Gloved hands turn this ring to lock a socket's lid down on its seal, in rain and dirt. Take the socket's rim as zero, positive towards the housing.

The ring turns about 65° on the lid's hub, which is 66 across with a 68 bead in front of −13.75. It must push on the lid's flange at −6.5; that flange is 94.4 across. Locking takes roughly 250 N, an estimate. The locking lugs sit on a separate ring, 99.6 inside, 105 outside and 3.5 thick, which must become a permanent part of yours with its back at +11.5. Inside, clear the housing's ramps, 95.5 across. The lid's hinge arm steps outwards at +12.5, so end before that. Our moulds have no lifters. Make it for 20,000 connectors a year.

Polycarbonate suits a ring that must keep its size when wet and be joined for good to another piece, as it welds well with ultrasound. It is injection moulded and parted at the rim. With the lugs on their own ring, nothing inside the skirt needs a lifter.

The 66.9 hole leaves 0.45 of play all round the hub and snaps over the 68 bead. If the ring alone gives way, it stretches by 0.55/33.45 = 1.6%. A short inner collar reaches back to −6.5 and presses on the lid's flange. Its end has about 350 mm², so 250 N gives only 0.7 MPa.

The skirt is about 2.7 thick with a bore of about 100, clear of lid and ramps. At its back a wider band, 109 across, holds a rebate 3.5 deep for the lug ring. Twelve ribs round the outside give a glove its grip.

CAD program (FreeCAD, mm):

```python
"""Lid ring."""

import math

import FreeCAD as App
import Part
from FreeCAD import Vector

WALL = 3
RING_R, RING_WALL_R, RING_BORE_R, RING_TOP, RING_EDGE, RING_RIM, RING_RIBS = 54.5, 52.8, 49.8, -13.5, -11.5, 11.5, 12
DOME_R = 34
HUB_R, HUB_PLAY = 33, 0.45  # room for the nylon to swell
GASKET_SEAT = -2.7
DISC_TOP = GASKET_SEAT - 3.8
LUG_RING_R = 52.4
LUG_RING_Z = 8


def turned(*points, start=0):
    """Revolves an outline of (radius, z) corners; a point in a list is the middle of an arc."""
    edges = []
    for a, b, c in zip(points, points[1:] + points[:1], points[2:] + points[:2]):
        pa, pb, pc = [Vector(r, 0, z) for r, z in (a, b, c)]
        if isinstance(b, list):
            edges.append(Part.Arc(pa, pb, pc).toShape())
        elif not isinstance(a, list):
            edges.append(Part.LineSegment(pa, pb).toShape())
    solid = Part.Face(Part.Wire(edges)).revolve(Vector(0, 0, 0), Vector(0, 0, 1), 360)
    return solid.rotated(Vector(0, 0, 0), Vector(0, 0, 1), start)


def rib_outline(inset, z):
    x, y = 6 / 2 - inset, 7.6 / 2 - inset
    corners = [(-x, -y), (x, -y), (x, y), (-x, y), (-x, -y)]
    return Part.makePolygon([Vector(RING_WALL_R + px, py, z) for px, py in corners])


hole_r, band_z = HUB_R + HUB_PLAY, RING_RIM - 5.5

# Grip ribs
taper = (band_z - RING_TOP) * math.tan(math.radians(1.5))
rib = Part.makeLoft([rib_outline(0, band_z), rib_outline(taper, RING_TOP)], True, True)
ribs = Part.makeCompound([rib.rotated(Vector(0, 0, 0), Vector(0, 0, 1), 15 + i * 360 / RING_RIBS) for i in range(RING_RIBS)])
ribs = ribs.common(turned(
    (RING_WALL_R - 1, RING_EDGE), (RING_R - 1.3, RING_EDGE), [RING_R - 0.65, RING_EDGE + 0.3], (RING_R - 0.4, RING_EDGE + 0.9),
    (RING_R, band_z), (RING_WALL_R - 1, band_z)))

# Top, skirt with its band and rebate, and the hub that presses on the disc
# The seam lies under a rib, so the wall between the ribs stays whole
body = turned(
    (hole_r, RING_TOP), (DOME_R + 1, RING_TOP), (RING_WALL_R - 1, RING_EDGE), (RING_WALL_R - 0.3, RING_EDGE + 0.5), (RING_WALL_R, band_z),
    (RING_R, band_z), (RING_R + 0.1, RING_RIM), (LUG_RING_R + 0.1, RING_RIM), (LUG_RING_R, LUG_RING_Z), (RING_BORE_R + 0.4, LUG_RING_Z),
    (RING_BORE_R, RING_EDGE + WALL), (hole_r + 2.6, RING_TOP + WALL), (hole_r + 2.4, DISC_TOP), (hole_r + 0.8, DISC_TOP), (hole_r, RING_TOP + 2),
    start=15)

result = body.fuse(ribs.Solids)
Part.show(result)
```
